A rail grinding machine carries a grinding head above each rail. Two cross beams, one before and one behind the heads, carry the heads' slides. Design the beam; 40 are needed a year.

Distances run from the machine's middle, and heights from the beam's mid-height.

- It butts against steel frame tubes, 40 wide, centred 560 to each side. Together, one tube's sawn end and another's flat side cover its full height.
- On the opposite face sit steel slide pads, 40 wide, 56 high and centred in height, at 514, 699 and 884 to each side. They need a flat bed and are machined in place.
- Between the frame tubes' faces and the pads' backs there are 50.
- On each side, the beam takes half of a 57 kg head, 280 N, as far out as 814.
- On each side, a cover's gas strut also stands on the front beam, 841 out. It presses down with 310 N and outward with 160 N, 68 above mid-height.
- Covers start 1,100 from the middle at the rear beam. At the front beam a cover slants past the end, at 25° to the beam's length: its inner face lies 912 out, level with the frame tubes' faces, and farther out toward the pads.
- It works outdoors, in wet grinding dust.

The pads are machined after they are joined to the beam, so the beam needs only to be straight, weldable and stiff. I take S235 hollow section, sawn square to 1,810. That reaches 905 to each side, just past the last pad's edge at 904. At the front beam it leaves 7 to the slanting cover along its length, which is 7 × sin 25° = 3 square to the cover.

The 50 width fills the depth available. The 70 height comes from the pads: with 6 mm outer corner radii it leaves 58 flat, enough for their 56.

The wall is 3. With the head fully out, the load stands 814 - 580 = 234 beyond the frame tube: 280 N × 234 = 65,500 N mm. The section modulus is about 12,600 mm³, so the stress is about 5 MPa. On the front beam the gas strut adds 310 N × 261 + 160 N × 68 = 91,800 N mm, which makes about 12 MPa. Even if the frame tubes let the beam turn, the load sinks by only about 0.1, and on the front beam by about 0.3.

One unbroken length serves both heads and keeps their slides on one line. It has no holes, so the saw does all the work on it before welding.

With open ends, wet grinding dust would rust it from inside, where no paint reaches. So each end has a 3 mm steel plate, 43 × 63 with rounded corners, set in flush and welded tight all round. The tube's 44 × 64 bore leaves a gap of 0.5 round the plate, which the weld fills. Laid on the tube's end instead, a plate would leave only 4 × sin 25° = 1.7 to the slanting cover.

CAD program (OpenSCAD, mm):

```openscad
// Guide beam.

$fn = 96;

BEAM = [50, 70];
BEAM_WALL = 3;
BEAM_X = 905;
END_T = 3;  // end plate
TUBE_R = 3;
EPS = 0.01;

// Lays a sketch in (y, z) at x and extrudes it along +x.
module side(x, length) {
    translate([x, 0, 0])
        rotate([90, 0, 90])
            linear_extrude(length)
                children();
}

module oblong(w, h, r) {
    offset(r)
        square([w - 2 * r, h - 2 * r], center = true);
}

// Cold-formed hollow section, EN 10219, closed by the end plates:
// 43 x 63, drawn with the welds that fill the gap round them.
difference() {
    side(-BEAM_X, 2 * BEAM_X)
        oblong(BEAM[0], BEAM[1], BEAM_WALL + TUBE_R);
    side(-BEAM_X + END_T, 2 * (BEAM_X - END_T))
        oblong(BEAM[0] - 2 * BEAM_WALL, BEAM[1] - 2 * BEAM_WALL, TUBE_R);
}
```
